One tray per drone, 3,000 a year, holds the radio receiver and its T antenna low at the tail, where landings and wall bumps reach them. Take as datum the point midway between two M2 threads, 6.6 mm apart across the craft, on top of the lower frame plate; the plate ends 3.3 mm behind it. The receiver is 15 mm long, 12.5 mm wide and 5 mm high, centred 10.2 mm ahead, and its four leads come in over the right side near its front. The antenna is a flexible rod, 1.8 mm thick and 60 mm long, lying across the craft 8.8 mm behind and 2.5 mm above the plate. It must not slip out, as propellers turn nearby. Beside the receiver's front, 18 mm ahead of the datum, their blade tips pass 9.5 mm out from the middle on each side, about 6 to 8 mm above the plate. From 1.5 mm behind the datum, a plug holder hangs 12 mm above the plate, and posts begin 13.5 mm out to each side.

It should grip both items without fasteners and survive being hit, so I mould it in TPU.

The walls are 1.8 mm thick and 12.0 mm apart at the floor, so the 12.5 mm receiver is held by a 0.5 mm squeeze. They are 8.5 mm high beside it, and 15.6 mm apart outside, so the blade tips pass over 1 mm clear even when the receiver spreads them. The right one drops to 3.4 mm at the front, where the leads come in.

The walls slope down to 4.5 mm toward the rear and run on past the plate's end. There each has a closed eye of 1.55 mm for the 1.8 mm antenna. I prefer eyes to open hooks: the rod takes longer to thread, but it can't jump out toward a propeller. About 1.7 mm of TPU stays behind each eye to take a knock.

The floor is 1 mm thick, with two 2.2 mm screw holes behind the receiver. Pins from both sides form the eyes in the tool, and the walls are drafted 0.6°.

The part in build123d (millimetres):

```python
"""Tail tray. It holds the receiver between its walls, and the T antenna, whose arms are threaded through closed eyes in their ends.

The part's origin is the middle of its front end, on top of the lower plate, 18.2 mm ahead of the brief's datum; x points to the rear and y to the right.
The constants count x from the craft's centre, where the datum is at 53.2, and Z_LOWER and DIPOLE_AT count heights from the ground."""

import math
from build123d import *

def twofold(x, y):
    return [(x, -y), (x, y)]


UP = (Align.CENTER, Align.CENTER, Align.MIN)
M2_CLEAR = 2.2
GRIP = 0.25  # by which a TPU peg is larger, or a TPU bore smaller, than its mate
PLATE = 2
FOOT_H = 2
Z_LOWER = FOOT_H + PLATE  # top of the lower plate
DRAFT = 0.6
TRAY_X, TRAY_W, TRAY_WALL, TRAY_FLOOR = (35, 56), 15.6, 1.8, 1
TRAY_SIDE = [(35, 0), (64.5, 0), (64.5, 4.5), (59, 4.5), (50, 8.5), (35, 8.5)]
TRAY_GAP = (45.5, 3.4)  # the right wall is this low up to this x, where the receiver's leads come in
TRAY_SCREWS = twofold(53.2, 3.3)
DIPOLE, DIPOLE_AT = (1.8, 60), (62, 6.5)
TRAY_EYE = (DIPOLE_AT[0] - TRAY_X[0], DIPOLE_AT[1] - Z_LOWER)

lean, half = TRAY_SIDE[-1][1] * math.tan(math.radians(DRAFT)), TRAY_W / 2
x0, top = TRAY_X[0], TRAY_SIDE[-1][1]
with BuildPart() as tray:
    with BuildSketch(Plane.YZ):
        Polygon((half - TRAY_WALL, 0), (half, 0), (half - lean, top), (half - TRAY_WALL + lean, top), align=None)
    extrude(amount=TRAY_SIDE[1][0] - x0)
    with BuildSketch(Plane.XZ) as side:
        Polygon(*[(x - x0 + (lean if x == x0 and z else 0), z) for x, z in TRAY_SIDE], align=None)
        fillet([v for v in side.vertices() if v.Y > 0], 1.2)
        with Locations(TRAY_EYE):
            Circle((DIPOLE[0] - GRIP) / 2, mode=Mode.SUBTRACT)
    extrude(amount=TRAY_W, both=True, mode=Mode.INTERSECT)
    mirror(about=Plane.XZ)
    with BuildSketch(Plane.XZ):
        Polygon((0, TRAY_GAP[1]), (TRAY_GAP[0] - x0 - 1.5, TRAY_GAP[1]), (TRAY_GAP[0] - x0, top), (0, top), align=None)
    extrude(amount=-half, mode=Mode.SUBTRACT)
    Box(TRAY_X[1] - x0, TRAY_W - TRAY_WALL, TRAY_FLOOR, align=(Align.MIN, Align.CENTER, Align.MIN))
    with Locations([(x - x0, y) for x, y in TRAY_SCREWS]):
        Cylinder(M2_CLEAR / 2, TRAY_FLOOR, align=UP, mode=Mode.SUBTRACT)

result = tray.part
```
